Four thousand of these a year will protect the lower corners of a charging cart, and the door frames and furniture that it meets. The full cart weighs about 120 kg and moves at walking pace indoors.

The bumper sits on the outside of a square corner where two steel skirts meet. Each skirt is 27 mm high. Use the corner's lower end as datum. In each skirt there are two M4 threads, 26 and 66 mm from the corner and 9 mm up. The screws are M4 x 6 with pan heads, 8 mm across and 3.1 mm high, and mustn't touch what the cart runs into.

A door swings past above, with its lower edge 29 mm up. Below the datum, leave the space free for turning casters. The same part must fit all four corners.

At 4,000 a year an injection mould is justified, and polypropylene takes knocks without cracking. An L that is symmetrical about the corner fits all four places.

Each leg is 88 mm long, which takes it past the second screw. The bumper stands 15 mm out and is 22 mm high, so it stays 7 mm below the door. Its outer corner and leg ends are round, and the top edge has an 8 mm radius, so that it slides off a door frame.

It is hollow and open below, with walls of 2.5 mm. A solid section would sink and cool slowly; the hollow one can also give a little. The outside has 1 degree of draft.

The screws clamp the inner wall through 5.5 mm holes. A 9 mm opening in the outer wall lets head and driver through. The heads end 5.6 mm from the skirt, over 9 mm below the outer face. Slides in the mould form these holes.

The part in FreeCAD (millimetres):

```python
"""Bumper."""

import math

import FreeCAD as App
import Part
from FreeCAD import Vector

M4_LOOSE = 5.5  # where bends or welds lie between the holes
BUMPER_L, BUMPER_T, BUMPER_H, BUMPER_R, BUMPER_WALL = 88, 15, 22, 8, 2.5
BUMPER_SCREWS, BUMPER_SCREW_Z, BUMPER_BORE = (26, 66), 9, 9


def make_bumper_profile(width, height, radius):
    """The section of a leg, with a drafted side and a rounded top edge."""
    draft = math.radians(1)
    z = height - radius
    x = width - z * math.tan(draft) - radius / math.cos(draft)
    start, middle, end = [
        Vector(-x - radius * math.cos(a), 0, z + radius * math.sin(a))
        for a in (draft, (draft + math.pi / 2) / 2, math.pi / 2)
    ]
    edges = [
        Part.makeLine(Vector(0, 0, 0), Vector(-width, 0, 0)),
        Part.makeLine(Vector(-width, 0, 0), start),
        Part.Arc(start, middle, end).toShape(),
        Part.makeLine(end, Vector(0, 0, height)),
        Part.makeLine(Vector(0, 0, height), Vector(0, 0, 0)),
    ]
    return Part.Face(Part.Wire(edges))


def make_bumper_body(inset):
    """The bumper's outside, or with an inset its hollow."""
    side = BUMPER_L - BUMPER_T
    origin, up = Vector(0, 0, 0), Vector(0, 0, 1)
    along_x, along_y = Vector(side, 0, 0), Vector(0, side, 0)
    profile = make_bumper_profile(BUMPER_T - inset, BUMPER_H - inset, BUMPER_R - inset)
    turned = profile.rotated(origin, up, 90)
    body = profile.revolve(origin, up, 90).multiFuse([
        profile.extrude(along_y),
        turned.extrude(along_x),
        profile.translated(along_y).revolve(along_y, Vector(0, 0, -1), 90),
        turned.translated(along_x).revolve(along_x, up, 90),
    ]).removeSplitter()

    flare = BUMPER_H * math.tan(math.radians(0.6))
    wide = BUMPER_L + flare
    corner = Part.makeWedge(
        -BUMPER_L, 0, -BUMPER_L, -wide, -wide,
        BUMPER_L, BUMPER_H, BUMPER_L, wide, wide,
    )
    corner = corner.rotated(origin, Vector(1, 0, 0), 90)
    corner = corner.translated(Vector(BUMPER_L - inset, BUMPER_L - inset, 0))
    return body.cut(corner)


def make_bumper_pins(leg, length=BUMPER_T):
    """The counterbored screw holes in one leg of a bumper."""
    normal = Vector(-leg, leg - 1, 0)
    slope = math.tan(math.radians(0.6))
    pins = []
    for s in BUMPER_SCREWS:
        point = Vector(s * (1 - leg), s * leg, BUMPER_SCREW_Z)
        for radius, start in ((M4_LOOSE / 2, 0), (BUMPER_BORE / 2, BUMPER_WALL)):
            depth = length - start
            pins.append(
                Part.makeCone(radius, radius + depth * slope, depth, point + normal * start, normal)
            )
    return pins[0].multiFuse(pins[1:])


bumper = (
    make_bumper_body(0)
    .cut(make_bumper_body(BUMPER_WALL))
    .cut(make_bumper_pins(0))
    .cut(make_bumper_pins(1))
    .removeSplitter()
)

result = bumper
Part.show(result)
```
